Needed: 40,000 a year of the metal backing for a rubber end seal on a linear guide carriage. It keeps the seal flat and takes its fastening forces.

Positions are from the rail's middle and from a datum 6 mm above the rail's foot. The finished seal is 58 wide, 33.3 high and 1.7 thick, and lies on a plastic cap. It is open below for a rail 28 wide whose top is at 17. The rubber has a point on each side, at height 8, that reaches into the rail's groove to 10.1 out and tends to fold back. The groove is at least 4.8 high down to 12.5 out.

Two M3 screws at (±24, 26) press with about 580 N each. An M6 grease fitting passes at (0, 26) and bears through a 9 mm shim. Rubber is cured onto the part, so the mould must be able to locate it. Coolant is present.

Steel under the screw heads keeps the clamping force off the rubber, which would creep. Sheet 0.76 thick is enough for that and leaves over half of the seal's thickness to rubber. It is 430, blanked and pierced in one stroke of a compound die, then tumbled to take off the burrs.

The outline is an arch that stays 1 mm inside the seal's sides, so rubber covers the edges. Its legs start 16 out, 2 clear of the rail. At height 8 a tab on each leg runs in to 12.7 and backs the rubber point. It is 1.6 high at the tip, so it passes freely through the groove.

The holes are 3.4 for the screws and 6.4 for the fitting, and the mould's pins use the same three. The narrowest web, beside a screw hole, is 2.3 mm, three thicknesses, so the die lasts and the web stays flat.

The model, in FreeCAD:

```python
"""Seal core."""

import math

import FreeCAD as App
import Part
from FreeCAD import Vector

RAIL_W = 28
RAIL_H = 23
BLOCK_H = 42
TOP = 36
RAIL_TOP = TOP - BLOCK_H + RAIL_H
CHANNEL_X, CHANNEL_Y, CHANNEL_R = RAIL_W / 2 + 1, RAIL_TOP + 1.5, 2.3
SCREW_SPAN = 48
SCREW_Y = 26
SCREW_HOLE = 3.4
RACE_Y = 8
CAP_CHAMFER = 2
PORT_Y = 26  # 9 over the rail, so that a grease gun's coupler of 15 goes on
SEAL_W = 58
SEAL_H = 33.3
CORE_T, CORE_INSET, CORE_RIM, CORE_PORT, CORE_R, CORE_TAB = 0.76, 1, 0.9, 6.4, 0.6, 12.7
CORE_IN, CORE_OUT, CORE_TOP = CHANNEL_X + CORE_INSET, SEAL_W / 2 - CORE_INSET, SEAL_H - CORE_RIM
CORE_HALF = [
    (CORE_IN, CHANNEL_Y + CORE_INSET / 2, CHANNEL_R), (CORE_IN, RACE_Y + 2.2, CORE_R), (CORE_TAB, RACE_Y + 0.8, CORE_R),
    (CORE_TAB, RACE_Y - 0.8, CORE_R), (CORE_IN, RACE_Y - 2.2, CORE_R), (CORE_IN, CORE_INSET, CORE_R),
    (CORE_OUT, CORE_INSET, CAP_CHAMFER), (CORE_OUT, CORE_TOP, 2 * CAP_CHAMFER)]


def both_halves(half):
    return half + [(-x, y, r) for x, y, r in reversed(half)]


def rounded(corners):
    """A polygon whose corners have radii."""
    points = [Vector(x, y, 0) for x, y, _ in corners]
    arcs = []
    for i, (_, _, r) in enumerate(corners):
        corner = points[i]
        back = (points[i - 1] - corner).normalize()
        ahead = (points[(i + 1) % len(points)] - corner).normalize()
        half_angle = back.getAngle(ahead) / 2
        setback = r / math.tan(half_angle)
        middle = corner + (back + ahead).normalize() * (r / math.sin(half_angle) - r)
        arcs.append((corner + back * setback, middle, corner + ahead * setback))
    edges = []
    for i, (start, middle, end) in enumerate(arcs):
        edges.append(Part.LineSegment(arcs[i - 1][2], start).toShape())
        edges.append(Part.Arc(start, middle, end).toShape())
    return Part.Face(Part.Wire(edges))


core = rounded(both_halves(CORE_HALF)).extrude(Vector(0, 0, CORE_T))
holes = [Part.makeCylinder(SCREW_HOLE / 2, CORE_T + 2, Vector(x, SCREW_Y, -1))
         for x in (-SCREW_SPAN / 2, SCREW_SPAN / 2)]
holes.append(Part.makeCylinder(CORE_PORT / 2, CORE_T + 2, Vector(0, PORT_Y, -1)))

result = core.cut(holes)
Part.show(result)
```
